- Removable back of an electronics enclosure; it keeps fingers from mains terminals and lets warm air out.
- Datum: enclosure's underside for height, its middle for width.
- Enclosure: 378 mm wide outside. M3 nuts at widths 0 and ±165, heights 11 and 210, in two separately bent trays that may be a few tenths out.
- A frame rail crosses behind, its underside at height 220; the cover must stay below it.
- Inside: four motor drivers, without a fan.
- Needs an earth stud, M4.
- Load: handling only.
- One a year; opened for service.

A flat sheet does this job, since the trays it screws to already have bent edges. I cut it 376 x 219 mm, 1 mm inside the enclosure at each side and 1 mm below the rail.

Air has to rise through without a fan, so there are two rows of twenty slots, one low and one high. Each is 30 x 3 mm; 3 mm stops a finger. Open area is about 40 x 88 = 3,500 mm².

The six holes are 4.2 mm for M3 screws. That 0.6 mm of play each way takes up the trays' scatter, and the screw heads still cover the holes. 5052-H32 at 1.5 mm is laser-cut and powder coated, with bare metal left at the earth stud.

The model, in build123d:

```python
"""Rear cover: x across and y up from the sheet's middle, which lies 109.5 mm above the enclosure's underside; z outward from the inner face."""

from build123d import *

LOW = (Align.CENTER, Align.CENTER, Align.MIN)
HIGH = (Align.CENTER, Align.CENTER, Align.MAX)


def both(v, about=0):
    return [about - v, about + v]


def grid(xs, ys):
    return [(x, y) for x in xs for y in ys]


def row(pitch, count, about=0):
    return [about + pitch * (k - (count - 1) / 2) for k in range(count)]


PROFILE = 40
BASE_W = 460
CROSS_L = BASE_W - 2 * PROFILE
CORNER_R = 3
SHEET = 1.5
HANGER_SHIM = (90, 30, 1)
LOOSE_HOLE = 4.2
CASE_W = CROSS_L - 2 * HANGER_SHIM[2]
VENT_L = 30
VENT_W = 3
COVER_W, COVER_H, COVER_SCREW_Y, COVER_SCREW_H = CASE_W - 2, 219, row(165, 3), (11, 210)
COVER_VENTS = grid(row(14, 20), both(62))
COVER_EARTH = (165, 0)


def top(z):
    return Plane.XY.offset(z)


def sunk(face, points, d, depth, out=1):
    """Flat-bottomed holes from a face; out = -1 where the face looks against its plane's normal."""
    with Locations(face):
        with Locations(*points):
            Cylinder(d / 2, depth, align=HIGH if out > 0 else LOW, mode=Mode.SUBTRACT)


COVER_SCREWS = [(y, h - COVER_H / 2) for h in COVER_SCREW_H for y in COVER_SCREW_Y]

with BuildPart() as cover:
    with BuildSketch():
        RectangleRounded(COVER_W, COVER_H, CORNER_R)
        with Locations(*COVER_VENTS):
            SlotOverall(VENT_L, VENT_W, rotation=90, mode=Mode.SUBTRACT)
    extrude(amount=SHEET)
    sunk(top(SHEET), COVER_SCREWS, LOOSE_HOLE, SHEET)
    sunk(top(SHEET), [COVER_EARTH], 4, SHEET)

result = cover.part
```
